This half of a see-through toy gearbox positions motor and greased gears while a lid closes over them. From the output shaft's axis in the joint plane (x to the motor, y up, z into this half) it takes a 4.4 mm journal from z = 5.6 to 7.4 with a 5.6 mm thrust shoulder, a 2.5 mm hexagon shaft passing out, and 2 mm axles, 15.6 long, at (10.8, −2.3) and (20.7, −7), whose hubs reach z = 1.6 and whose gears measure 16.2 and 10 mm; a 16.2 mm gear on the output shaft, and a 6 mm worm on y = 0 from x = 17 to 29; a motor from x = 32 to 57 on y = 0, 20.1 mm round, 15.1 over flats facing z, with 6.15 mm front and 10 mm rear bosses; lid holes, 2 mm by 3.4, at x = −9.5 and 29.5, y = −11.5 and 9; and a deck at y = 11.5 with a 2.2 mm pin at x = 9.5, z = 12.3. A clip bears at y = −14 and z = 9.1, from x = 18.5 to 28.5, and a brace crosses underneath at x = 0, its top at y = −14.2; axles carry 11 N; 100,000 a year.

Everything is laid into this half before the lid goes on, so each piece must stand by itself. I mould it in clear ABS with walls of about 1.3 mm.

The axles stand 5.9 mm deep in long bosses, in 2.05 mm seats, which keeps them upright while the gears are dropped on. At 11 N the seat pressure is only 11/(2 × 5.9) = 0.9 MPa. The output journal runs in a 4.5 mm seat, and a 7 mm boss round it takes the shoulder's thrust. The seat's floor at z = 8.3 leaves the journal's end free.

The motor lies in a cradle 20.3 mm round, with its flat 7.65 mm from the joint. Past x = 46 only a strip behind the flat goes on, and it ends in a lip that retains the motor and clears the rear boss. Four 1.9 mm dowels, 3.2 mm long, guide the lid. The ear for the deck's pin has a slot 4 mm long, so that it accepts a pin up to 1.65 mm too near the box; too far out, it accepts only 0.15 mm.

The model, in CadQuery:

```python
"""Gearbox base."""

from math import cos, radians, sin, tan
import cadquery as cq

DRAFT = 1
FINE_DRAFT = 0.6
PLAY = 0.2  # between moving faces and round the motor
PUSH_PLAY = 0.1  # a pin that is pushed in by hand is this much thinner than its hole, and never strains the wall
LEAD_IN = 0.3
PEG_AT = (8, 13.5)
DECK_TOP, DECK_T = PEG_AT[1], 2
DECK_UNDER = DECK_TOP - DECK_T
EAR_PIN_AT = (9.5, 12.3)
EAR_PIN_D = 2.5
MOTOR_D = 20.1
MOTOR_FLATS = 15.1
MOTOR_L = 25
MOTOR_BOSS = (6.15, 1.7)
MOTOR_X = 32
MODULE = 0.5
WHEEL_TEETH, WHEEL_PINION_TEETH, MIDDLE_TEETH, MIDDLE_PINION_TEETH, OUTPUT_TEETH = 18, 13, 31, 13, 31
WORM_PITCH_D = 5
MIDDLE_ANGLE = -12
HUB_Z = (-6.1, 1.6)
RUN_PLAY = 0.1  # in the gearbox's bores and seats; the axles' seats get half of it
OUTPUT_SEAT_D, OUTPUT_SEAT_FLOOR, OUTPUT_BOSS_D = 4.5, 8.3, 7  # the hubs end in the shaft's journals
OUTPUT_SHOULDER = 5.6
AXLE_D = 2
SHAFT_HOLE = 3.5
BOX_X, BOX_Y, BOX_HALF_W, BOX_WALL, BOX_R = (-12, MOTOR_X), (-14, DECK_UNDER), 9, 1.3, 2.5
BOX_INNER = BOX_HALF_W - BOX_WALL
NOSE_PAD, KEEL_X, KEEL_W, PAD_H = (14, 9), (4, 17.5), 5, 0.4  # raised fields across the seam, on the nose and underneath
BEARING_BOSS_D, SHAFT_BOSS_D, SHAFT_BOSS_H = 4.6, 5.6, 1.2
DOWEL_BOSS_D, DOWEL_HOLE, DOWEL_L, DOWEL_INSET = 4, 2, 3.2, 2.5  # the dowels guide the lid for 1.6 before their ribs grip
BAND_END, CRADLE_EDGE = 46, 5.5
EAR_D, EAR_T, EAR_CENTRE, EAR_SLOT_L = 10, 1.5, 10.5, 4


def polar(length, angle, start=(0, 0)):
    return start[0] + length * cos(radians(angle)), start[1] + length * sin(radians(angle))


MIDDLE_AT = polar(MODULE * (OUTPUT_TEETH + MIDDLE_PINION_TEETH) / 2, MIDDLE_ANGLE)
WHEEL_DROP = (WORM_PITCH_D + MODULE * WHEEL_TEETH) / 2
WHEEL_REACH = MODULE * (MIDDLE_TEETH + WHEEL_PINION_TEETH) / 2
WHEEL_AT = (MIDDLE_AT[0] + (WHEEL_REACH**2 - (WHEEL_DROP + MIDDLE_AT[1]) ** 2) ** 0.5, -WHEEL_DROP)
DOWELS = [(x, y) for x in (BOX_X[0] + DOWEL_INSET, BOX_X[1] - DOWEL_INSET) for y in (BOX_Y[0] + DOWEL_INSET, BOX_Y[1] - DOWEL_INSET)]
UP = cq.Vector(0, 0, 1)
DOWN = cq.Vector(0, 0, -1)


def tapered(at, bottom_d, height, draft=DRAFT, direction=DOWN):
    """A drafted boss that stands at that point."""
    top_r = bottom_d / 2 - height * tan(radians(draft))
    return cq.Solid.makeCone(bottom_d / 2, top_r, height, cq.Vector(*at), direction)


def mouth(at, hole_d, width=LEAD_IN):
    """The lead-in of a hole that runs up from that point."""
    return cq.Solid.makeCone(hole_d / 2 + width, hole_d / 2 - PLAY, width + PLAY, cq.Vector(*at), UP)


def box_prism(inset, depth):
    """The gear room's outline, shrunk by inset and drafted upward."""
    outline = (
        cq.Sketch()
        .rect(BOX_X[1] - BOX_X[0] - 2 * inset, BOX_Y[1] - BOX_Y[0] - 2 * inset)
        .vertices()
        .fillet(BOX_R - inset)
    )
    return (
        cq.Workplane("XY", origin=(sum(BOX_X) / 2, sum(BOX_Y) / 2, 0))
        .placeSketch(outline)
        .extrude(depth, taper=FINE_DRAFT)
    )


def along_motor(diameter, flat, start, end):
    """Half a bar on the motor's axis, flattened at that depth; its ends are drafted."""
    bar = cq.Workplane("YZ", origin=(start - 1, 0, 0)).circle(diameter / 2).extrude(end - start + 2)
    return (
        cq.Workplane("XY", origin=((start + end) / 2, 0, 0))
        .rect(end - start, 2 * diameter)
        .extrude(flat, taper=FINE_DRAFT)
        .intersect(bar)
    )


MOTOR_END = MOTOR_X + MOTOR_L + PLAY
CRADLE_END = MOTOR_END + BOX_WALL + PLAY


def motor_room():
    """The cradle for the 130 can, the hole for its front boss, and the cut-away sides of the long half."""
    return (
        along_motor(MOTOR_D + PLAY, (MOTOR_FLATS + PLAY) / 2, MOTOR_X - PLAY / 2, MOTOR_END)
        .union(along_motor(MOTOR_BOSS[0] + PLAY / 2, MOTOR_D, MOTOR_X - 2 * BOX_WALL, MOTOR_X + 1))
        .union(along_motor(2 * MOTOR_D, CRADLE_EDGE, BAND_END, CRADLE_END + 2))
    )


def ear_slot(length):
    """The slot for the deck's pin, which stands at its outer end; along y, up from under the ear."""
    middle = EAR_PIN_AT[1] - (EAR_SLOT_L - EAR_PIN_D) / 2
    return (
        cq.Workplane("XZ", origin=(EAR_PIN_AT[0], DECK_UNDER - EAR_T - PLAY, middle))
        .slot2D(EAR_SLOT_L, EAR_PIN_D, 90)
        .extrude(-length)
    )


half = box_prism(0, BOX_HALF_W).faces(">Z").edges().fillet(BOX_WALL + PLAY)
for at, size, width in (
    ((BOX_X[0], sum(BOX_Y) / 2), (2 * PAD_H, NOSE_PAD[0]), NOSE_PAD[1]),
    ((sum(KEEL_X) / 2, BOX_Y[0]), (KEEL_X[1] - KEEL_X[0], 2 * PAD_H), KEEL_W),
):
    half = half.union(cq.Workplane("XY", origin=(*at, 0)).rect(*size).extrude(width / 2, taper=DRAFT))
half = half.union(along_motor(2 * DECK_UNDER - PLAY, BOX_HALF_W, MOTOR_X - BOX_R, CRADLE_END))
half = half.cut(box_prism(BOX_WALL, BOX_INNER))

# Ear that sits on the deck's pin
ear_foot = cq.Workplane("XY", origin=(EAR_PIN_AT[0], DECK_UNDER - PLAY / 2 - EAR_T / 2, BOX_INNER))
ear_round = (
    cq.Workplane("XZ", origin=(EAR_PIN_AT[0], DECK_UNDER + EAR_D / 2, EAR_CENTRE))
    .circle(EAR_D / 2)
    .extrude(EAR_D)
)
ear = (
    ear_foot.rect(EAR_D + 1, EAR_T)
    .extrude(EAR_D, taper=FINE_DRAFT, combine=False)
    .intersect(ear_round)
    .union(ear_foot.rect(EAR_D, EAR_T).extrude(EAR_CENTRE - BOX_INNER, taper=FINE_DRAFT, combine=False))
    .cut(ear_slot(EAR_D))
)
half = half.union(ear)

# Bearing of the output gear
boss_face = OUTPUT_SHOULDER + PLAY
half = (
    half.union(tapered((0, 0, BOX_INNER), OUTPUT_BOSS_D, BOX_INNER - boss_face))
    .union(tapered((0, 0, BOX_HALF_W), SHAFT_BOSS_D, SHAFT_BOSS_H, direction=UP))
    .cut(cq.Workplane("XY").circle(SHAFT_HOLE / 2).extrude(2 * BOX_HALF_W))
    .cut(cq.Workplane("XY").circle(OUTPUT_SEAT_D / 2).extrude(OUTPUT_SEAT_FLOOR))
    .cut(mouth((0, 0, boss_face), OUTPUT_SEAT_D))
)

# The axles stand 6 deep in long bosses of the base, so their free ends stray 0.15 at most; cones in the lid find them within 0.8
boss_face, floor = HUB_Z[1] + PLAY, BOX_INNER
seat_d = AXLE_D + RUN_PLAY / 2
for x, y in (MIDDLE_AT, WHEEL_AT):
    half = (
        half.union(tapered((x, y, BOX_INNER), BEARING_BOSS_D, BOX_INNER - boss_face, FINE_DRAFT))
        .cut(cq.Workplane("XY", origin=(x, y, 0)).circle(seat_d / 2).extrude(floor))
        .cut(mouth((x, y, boss_face), seat_d))
    )

# Dowels in the base, their holes in the lid
for x, y in DOWELS:
    half = half.union(tapered((x, y, BOX_INNER), DOWEL_BOSS_D, BOX_INNER, FINE_DRAFT))
    dowel = (
        cq.Workplane("XY", origin=(x, y, 0))
        .circle((DOWEL_HOLE - PUSH_PLAY) / 2)
        .extrude(-DOWEL_L)
        .faces("<Z")
        .edges()
        .chamfer(LEAD_IN)
    )
    half = half.union(dowel)

result = half.cut(motor_room())
```
